Background: a robot's hip drives are chained by cables that flex at every stride. Each cable must be held close to its socket, so that the movement never reaches the plug.

The holder must:
- sit on a round aluminium surface, of radius 53 at most places and 57 at the others, without holes in it;
- hold two cables that leave the drive radially, side by side, at 6 and 7.5 mm from the middle between them; one is a 48 V pair, the other a thin signal cable;
- support them at the level of the sockets' floor. The free metal surface begins 5 mm below that level and ends 22 mm below it;
- let a mechanic free either cable alone, with a cutter and a new cable tie;
- stand splash, grit and constant small pulls.

Quantity: 1,000 a year.

With no holes allowed, the holder is bonded, so it needs a broad back. The base is 26 mm wide and 17.5 mm tall, and about 12 mm of that height lies on the metal. Its back is hollowed to a radius of 57 mm. On the 53 mm surface the edges then stand off by only 0.12 mm, which adhesive fills, so one piece serves both places.

Two fingers stand out at cable level, 7 mm to either side of the middle, one under each cable. A cable tie goes round cable and finger together, so each cable can be freed alone. The fingers are 4 mm wide and 2.5 mm thick. Their last 2 mm widen to 6.4 mm, and that head keeps the tie from slipping off.

I print it in PA12. At 1,000 a year a mould would also be possible, but the piece weighs under 2 g and many fit in one build, so no tool is needed.

The model, in CadQuery:

```python
"""Cable saddle. The middle of its back meets the round metal surface at x = 0.
+z points down: the cables lie on the fingers at z = -45.5, and the metal begins at z = -40.5."""

import cadquery as cq

LEG_BOARD_Z = -44.5
CUP_R = 57
CUP_MOUTH = -23
SADDLE_TOP, SADDLE_T, SADDLE_TIE = LEG_BOARD_Z - 1, 2.5, 7
SADDLE_H = CUP_MOUTH - 5 - SADDLE_TOP


def tie_fingers():
    """Two fingers along x, each with a head that keeps its tie on."""
    finger = [(0, 2), (SADDLE_TIE + 2, 2), (SADDLE_TIE + 2, 3.2), (SADDLE_TIE + 4, 3.2)]
    one = (
        cq.Workplane("XY", origin=(0, SADDLE_TIE, SADDLE_TOP))
        .polyline(finger + [(x, -side) for x, side in finger[::-1]])
        .close()
        .extrude(SADDLE_T)
    )
    return one.mirror("XZ", union=True)


cup = cq.Workplane("XY", origin=(-CUP_R, 0, SADDLE_TOP)).circle(CUP_R).extrude(SADDLE_H)

saddle = (
    cq.Workplane("XY", origin=(0, 0, SADDLE_TOP))
    .moveTo(-0.5, 0)
    .rect(5, 26)
    .extrude(SADDLE_H)
    .cut(cup)
    .union(tie_fingers())
)

result = saddle
```
